One of the gripper's two jaws exists; design its partner. Measure from the jaw pin, 2 mm thick, on which a bronze bush of 3 mm outside diameter and 1.5 mm length turns. The fork is 4.2 mm wide. The other jaw's hub, 4.2 mm in radius, fills one half, so yours has from 0.1 to 2 mm off the middle; ahead of the hubs, both blades may use the full width. The existing jaw is 18 mm long, with rounded tooth valleys, 0.8 mm in radius and 0.2 mm deep, every 1.2 mm from 6.6 to 16.2 mm. Its crests stand 0.08 mm past the plane in which the jaws meet.

A 0.61 mm rope with a barrel, 1.5 × 1.5 mm, swaged on its middle pulls with 68 N, briefly 136; we want 8 N at the tips. The jaw swings 86° each way and homes at 90° on the fork's web, 2.5 mm thick, which ends 3.4 mm behind the pin; beside the web the fork is open to 5.3 mm behind it. Shut, everything passes a 10 mm port. Rinsed after use. Fourteen a year.

Rope radius sets the grip. With the rope 2.9 mm from the pin, 68 N gives 0.20 N m, or 11 N at 18 mm.

The rope lies on a drum cut 1.1 mm deep into the hub's inner face. The barrel drops into a hole across the drum's edge, and the hub stays whole above it, which keeps rope and barrel down. Behind the pin the hub shrinks from 4.2 to 3.2 mm radius, clearing the web by 0.2 mm; the shoulders left on either side meet the web's flanks at 90° for homing.

The blade is 4 mm wide and tapers from 2.6 to 1.3 mm. At 22 N, the brief peak, its root sees about 130 MPa, where half its width is cut away for the other jaw's hub.

Its eight valleys lie half a pitch from the other jaw's, from 7.2 to 15.6 mm, so the teeth mesh.

I mill it from flat bar in 420 stainless, which hardens for the teeth and stands rinsing, and grind the bush's seat after hardening.

CAD program (CadQuery, mm):

```python
"""Counter jaw. Its teeth lie half a pitch on, and mesh with the other jaw's."""

import cadquery as cq

THIN = 0.61
SHAFT_D = 10
WRIST_DRUM = 2.6
JAW_L = 18
JAW_HUB = 4.2
JAW_DRUM = 2.6
JAW_HALF = 2
BUSH_D = 3
WEB_T = 2.5
ROPE_STEP = 1.1
ROPE_ROOM = 1.1
JAW_HEEL = 3.2
JAW_SHIM = 0.2
TOOL_NIPPLE = (1.5, 1.5)
TEETH, TOOTH_PITCH, TOOTH_START, TOOTH_D, TOOTH_CREST, TOOTH_VALLEY = 9, 1.2, 16.2, 1.6, -0.08, 0.12  # from the plane in which the jaws meet
NIPPLE_AT = WRIST_DRUM + THIN / 2

valleys = [TOOTH_START - TOOTH_PITCH * (k + 0.5) for k in range(TEETH - 1)]

inner = JAW_SHIM / 2
outline = (
    cq.Sketch()
    .polygon([(0.02, 2), (2.6, 2), (2.4, 7), (1.3, JAW_L), (0.02, JAW_L), (0.02, 2)])
    .vertices(cq.selectors.NearestToPointSelector((1.3, JAW_L, 0)))
    .fillet(0.6)
    .reset()
    .vertices(cq.selectors.NearestToPointSelector((2.4, 7, 0)))
    .fillet(10)
    .reset()
)
part = cq.Workplane("XZ").placeSketch(outline).extrude(JAW_HALF, both=True)

teeth = cq.Workplane(origin=(TOOTH_CREST, 0, valleys[-1])).box(
    1 - TOOTH_CREST, 2 * JAW_HALF, valleys[0] - valleys[-1], centered=(False, True, False)
)
part = part.union(teeth)
for z in valleys:
    part = part.cut(
        cq.Workplane("XZ")
        .center(TOOTH_VALLEY - TOOTH_D / 2, z)
        .circle(TOOTH_D / 2)
        .extrude(JAW_HALF, both=True)
    )

hub_plane = cq.Workplane("XZ", origin=(0, inner, 0))
part = part.cut(hub_plane.circle(JAW_HUB + 0.3).extrude(JAW_HALF + inner))

hub = (
    hub_plane.circle(JAW_HUB)
    .extrude(inner - JAW_HALF)
    .cut(
        hub_plane.center(0, WEB_T / 2 - JAW_HUB)
        .rect(2 * JAW_HUB, 2 * JAW_HUB)
        .extrude(inner - JAW_HALF)
    )
    .union(hub_plane.circle(JAW_HEEL).extrude(inner - JAW_HALF))
)
part = part.union(hub)

# drum for the rope; the hub stays whole above it, and keeps rope and barrel down
rope_room = (
    hub_plane.circle(JAW_HUB + 0.3)
    .circle(JAW_DRUM)
    .extrude(-ROPE_STEP)
    .intersect(
        hub_plane.center(0, WRIST_DRUM + ROPE_ROOM - SHAFT_D / 2)
        .rect(SHAFT_D, SHAFT_D)
        .extrude(-ROPE_STEP)
    )
)
part = part.cut(rope_room)

# for the barrel that is swaged on the rope's middle
part = part.cut(
    cq.Workplane("XZ")
    .center(0, NIPPLE_AT)
    .circle((TOOL_NIPPLE[0] + 0.05) / 2)
    .extrude(-JAW_HALF)
)
part = part.cut(cq.Workplane("XZ").circle(BUSH_D / 2).extrude(-JAW_HALF))

result = part
```
